Three pivots on a tilting frame share one pin: two carry the frame, one anchors the air cylinder that tilts it. 600 pins a year.

At each pivot, two steel lugs 12 mm thick stand 27 mm apart, with 20 mm holes (20.25 mm on the frame). Between them sits a 25 mm wide eye or bronze bush with a 20 mm bore. The lugs are welded, so their distance varies a little; a 1 mm shim ring, 20 x 28, makes up for it on the outside.

The worst load is the cylinder's full thrust, 3.5 kN across the pin. The joints swing through 90 degrees or less, slowly. The pin must go in from one side, stay put, and come out again for service with hand tools.

The pin works in double shear and must come out again, so it gets a head at one end and a circlip at the other. It is turned from C45 and zinc-plated.

The shank is 19.94 mm, a running fit in the 20 mm bores. Lugs, gap and shim add up to 52 mm. The DIN 471 groove starts at 52.4 mm and is 1.3 mm wide for a 1.2 mm ring, which leaves 0.5 mm of end play. Beyond it 4.7 mm of steel back the ring, with a long chamfer to find the far lug.

The head is 28 mm across and 5 mm thick, the same diameter as the shim.

The full thrust bends the pin by 3519 / 8 x (25 + 4 + 24) = 23 N m, or 30 MPa, and the eye bears 3519 / (20 x 25) = 7 MPa. Strength leaves plenty in hand; the diameter follows the bores.

The part in CadQuery (millimetres):

```python
"""Hinge pin."""

import cadquery as cq

LEAD = 0.8
TILT_PIN = 20
TILT_PIN_HEAD = 28
TILT_PIN_HEAD_T = 5
LUG_T = 12
LUG_GAP = 27
CLIPS = {14: (13.4, 1.1, 1, 20), 15: (14.3, 1.1, 1, 21), 18: (17, 1.3, 1.2, 25), 20: (19, 1.3, 1.2, 27)}  # DIN 471: groove, its width, ring, outside


def clip_groove(d, z):
    """The groove of a DIN 471 ring, upward from z."""
    bottom, wide = CLIPS[d][:2]
    return cq.Workplane("XY", origin=(0, 0, z)).circle(d).circle(bottom / 2).extrude(wide)


PIN_SHIM_T = 1  # chosen to suit the lugs as welded
HINGE_GRIP = LUG_GAP + 2 * LUG_T + PIN_SHIM_T + 0.4
grip = HINGE_GRIP

head, shank, end = TILT_PIN_HEAD / 2, TILT_PIN / 2 - 0.03, grip + 6

result = (
    cq.Workplane("XZ")
    .polyline([
        (0, -TILT_PIN_HEAD_T),
        (head - LEAD, -TILT_PIN_HEAD_T),
        (head, LEAD - TILT_PIN_HEAD_T),
        (head, 0),
        (shank, 0),
        (shank, end - 2),
        (shank - LEAD, end),
        (0, end),
    ])
    .close()
    .revolve(360, (0, 0, 0), (0, 1, 0))
    .cut(clip_groove(TILT_PIN, grip))
)
```
